- This panel closes a window in a robot's base and holds everything that plugs in from the control cabinet.
- Window: 300 × 300 mm in a 6 mm wall. Around it are six M6 threads at x = −170, 0 and 170, z = ±170, from the window's centre.
- It carries two size 24B connector housings. Each needs a 36 × 112 mm opening and four M4 screws on a 32 × 130 mm pattern. The housing's flange is 4 mm thick, the screws are M4 × 8, and the hood is 43 mm wide.
- It also carries one bulkhead air fitting with an M16 thread and a 24 mm nut behind.
- Hoods are pulled by hand, and it's hard to reach behind the panel once it's on.
- Dusty hall. 300 needed yearly.

Since nuts behind the panel would be hard to hold, the connector screws get threads in the panel itself. That sets the thickness. An M4 × 8 screw through a 4 mm flange has 4 mm left, so the plate is 4 mm thick and holds nearly six pitches. A 2 mm sheet would hold fewer than three.

It is a flat S235 blank, 370 × 370 mm, laser-cut with all its openings and then tapped. It laps the window by 35 mm on each side, with six 6.6 mm clearance holes over the wall's threads.

The connectors sit at x = −80 and 10. That leaves 90 − 43 = 47 mm between the hoods for fingers. The air fitting has a 17.5 mm hole at x = 95, where its nut still lies inside the window.

The model, in CadQuery:

```python
"""Socket panel, lying flat: the window's centre is the origin, the brief's z runs along y, and the back lies on z = 0."""

import cadquery as cq

CLEAR = {3: 3.4, 4: 4.5, 5: 5.5, 6: 6.6, 8: 9, 10: 11, 12: 13.5, 16: 17.5, 20: 22}


def corners(dx, dy, x=0.0, y=0.0):
    """Four points, dx and dy to each side of x, y."""
    return [(x + i * dx, y + j * dy) for i in (-1, 1) for j in (-1, 1)]


PANEL = 370
PANEL_T = 2
PANEL_SCREWS = [(x, z) for x in (-170, 0, 170) for z in (-170, 170)]
SOCKETS = [(-80, 0), (10, 0)]               # power and signal, size 24B housings
SOCKET_CUT, SOCKET_SCREWS, AIR_INLET = (36, 112), (16, 65), (95, 0)


def rectangle(length, width, radius, x=0.0, y=0.0):
    """A plate with rounded corners, its back on z = 0."""
    return (
        cq.Workplane("XY", origin=(x, y, 0))
        .box(length, width, 2 * PANEL_T, centered=(True, True, False))
        .edges("|Z")
        .fillet(radius)
    )


part = rectangle(PANEL, PANEL, 8)
for x, y in SOCKETS:
    part = part.cut(rectangle(*SOCKET_CUT, 3, x, y))

result = (
    part.faces(">Z")
    .workplane(origin=(0, 0, 0))
    .pushPoints(PANEL_SCREWS)
    .hole(CLEAR[6])
    .pushPoints([point for x, y in SOCKETS for point in corners(*SOCKET_SCREWS, x, y)])
    .hole(4)
    .pushPoints([AIR_INLET])
    .hole(CLEAR[16])
)
```
